A tilting frame hangs from a fork at the foot of a tool's yoke, and this part is one side of that fork. Taking the tilt axis as datum, a 38.1 mm square steel tube starts 22 mm above it, and a hollow pin, 16 mm across and 38.1 mm long, lies on it between the two sides, clamped end to end by an M10 bolt. The frame turns through 90 degrees with a flat plate that passes 34.5 mm from the axis, and loads each side with up to 1.7 kN; 20 are needed a year.

The tube and the pin are equally wide, so each side of the fork can be a flat plate lying against both. I cut it by laser from 9.5 mm S235 and weld it to the tube.

The lower end is a 20 mm radius about the axis, which leaves 14.5 mm to the plate that swings past. The strap runs 81 mm up and overlaps the tube by 59 mm, enough for long welds on both edges.

The hole is 10.2 mm, for the bolt and not for the pin: the pin's end face is clamped against the plate. Both plates are clamped on a 38.1 mm spacer while they are welded, which keeps their faces parallel, and are drilled in line afterwards, so the pin stands square. Beside the hole 284 mm² remains, and 1.7 kN gives 6 MPa there.

The model, in FreeCAD:

```python
"""Cheek, drawn flat: the tilt axis is the z axis, and y points up to the tube."""

import FreeCAD as App
import Part
from FreeCAD import Vector

IN = 25.4
THIN_PLATE, THICK_PLATE = 6.35, 9.53
TIRE_W = 8 * IN
REST_L = 52
ROTOR_GAP, OVER_ROTOR, UNDER_ROTOR = 1.5 * IN, 0.5 * IN, 0.25 * IN
PLATE_Z = ROTOR_GAP / 2 + THIN_PLATE
RING_Z = {1: PLATE_Z + OVER_ROTOR, -1: PLATE_Z + UNDER_ROTOR}  # the tilting frame's inner faces, above and below the middle of the rotor that turns in it
MID_Z = TIRE_W + REST_L + PLATE_Z
RING_TOP = MID_Z + RING_Z[1] + THICK_PLATE
TILT_Z = RING_TOP + 44
TILT_BOLT_HOLE = 10.2
CHEEK_R, CHEEK_TOP = 20, RING_TOP + 125


def cheek_outline():
    top = CHEEK_TOP - TILT_Z
    r = 3
    up = Vector(0, 0, 1)
    return Part.Face(Part.Wire([
        Part.makeCircle(CHEEK_R, Vector(0, 0, 0), up, 180, 360),
        Part.makeLine(Vector(CHEEK_R, 0, 0), Vector(CHEEK_R, top - r, 0)),
        Part.makeCircle(r, Vector(CHEEK_R - r, top - r, 0), up, 0, 90),
        Part.makeLine(Vector(CHEEK_R - r, top, 0), Vector(r - CHEEK_R, top, 0)),
        Part.makeCircle(r, Vector(r - CHEEK_R, top - r, 0), up, 90, 180),
        Part.makeLine(Vector(-CHEEK_R, top - r, 0), Vector(-CHEEK_R, 0, 0)),
    ]))


cheek = cheek_outline().extrude(Vector(0, 0, THICK_PLATE))
cheek = cheek.cut(Part.makeCylinder(TILT_BOLT_HOLE / 2, THICK_PLATE + 2, Vector(0, 0, -1)))

result = cheek
Part.show(result)
```
